When a technician opens a dispensing robot, this part comes off first: it frees the rear ends of two 12 mm deck plates, which slide out rearward once the two M4 screws at the front of each are out too, and uncovers a pair of belt-locking screws 12 mm inside the rear face at x ±8, z −21. Measured from the middle of the deck's top rear edge (z up), the deck plates span x ±48.3 to ±194.7 with M4 threads at x ±70 and ±170, z −6, and side members have M4 threads at x ±207.5, z −12 and end at x ±220, where the gantry's columns stand against them and reach 1.5 mm further to the rear; between the plates an axis's end plate, 95.4 mm wide, sticks out rearward above z −20.7. The fixed panel below has its top edge at z −21.3, with a notch within x ±62.3 down to z −45.3, and 300 machines a year are wiped down with alcohol.

Two deck plates and one opening could have three covers. One piece is better for a part that comes off at every service: six screws, and nothing to mix up.

It is a flat U of 1.5 mm stainless 304, laser cut. The two arms cover the ends of the deck plates and are screwed to them and to the side members, which ties the plates down at the rear. The middle part fills the notch below and hides the belt's lock screws.

The cut between the arms passes round the axis's end plate, with 0.6 mm on each side. The arms join the middle part by necks 62 − 48.3 = 13.7 mm wide. They carry only the hatch's own weight, but they are its weakest place when it lies loose on a bench.

Gaps to the panel below are 0.3 mm. At its two ends they are 0.5 mm: the space between the gantry's columns is 440 mm wide, and a hatch as wide as the base would have no play in it, so this one is 439 mm overall. The edges are broken by 0.3 mm in the tumbler, since a hand holds them.

The model, in OpenSCAD:

```openscad
// Rear hatch. Drawn flat: y is the height above the bench, with the deck's top at 125, and z points into the machine from the hatch's outer face.
//
// With it off, a key reaches the Y tensioner's lock screws, and the deck plates slide out once their front screws are out too.

$fn = 96;

CLEARANCE = 4.5;  // M4, ISO 273 medium
SHEET = 1.5;
BASE_W = 440;
DECK_Z = 125;
BED_Z = 22;
BED_T = 15;
BED_TOP = BED_Z + BED_T;
SKIM = 1;
BED_SEAT = BED_TOP - SKIM;
PEDESTAL = [124, 30, 68];
SIDE_W = 25;
SIDE_PORTS = [31, 77];
SIDE_X = (BASE_W - SIDE_W) / 2;
DECK_T = 12;
DECK_PLAY = 0.3;
COLUMN_PLAY = 0.5;  // at each end, to the gantry's column
// the rear hatch keeps the deck plates down
DECK_SCREW_XS = [70, 170];
HATCH_BOTTOM = 80;
HATCH_W = 124;
Y_W = 96;
Y_SEAT = BED_SEAT + PEDESTAL[2];
BOTH = [-1, 1];
CORNER_R = 1;
eps = 0.01;

// A whole outline from its right half.
function mirrored(half) =
    concat(half, [for (i = [len(half) - 1 : -1 : 0]) [-half[i][0], half[i][1]]]);

DECK_XS = [Y_W / 2 + DECK_PLAY, BASE_W / 2 - SIDE_W - DECK_PLAY];
HATCH_SCREWS = concat(
    [for (s = BOTH) [s * SIDE_X, BED_SEAT + SIDE_PORTS[1]]],
    [for (s = BOTH, x = DECK_SCREW_XS) [s * x, DECK_Z - DECK_T / 2]]
);

// Rounds outer and inner corners alike.
module rounded(r) {
    offset(r = r) offset(r = -2 * r) offset(delta = r) children();
}

module outline() {
    rounded(CORNER_R)
        polygon(mirrored([
            [HATCH_W / 2, HATCH_BOTTOM],
            [HATCH_W / 2, Y_SEAT],
            [BASE_W / 2 - COLUMN_PLAY, Y_SEAT],
            [BASE_W / 2 - COLUMN_PLAY, DECK_Z],
            [DECK_XS[0], DECK_Z],
            [DECK_XS[0], Y_SEAT - DECK_PLAY]
        ]));
}

module hatch() {
    difference() {
        linear_extrude(height = SHEET) outline();
        for (p = HATCH_SCREWS)
            translate([p[0], p[1], -eps])
                cylinder(h = SHEET + 2 * eps, d = CLEARANCE);
    }
}

hatch();
```
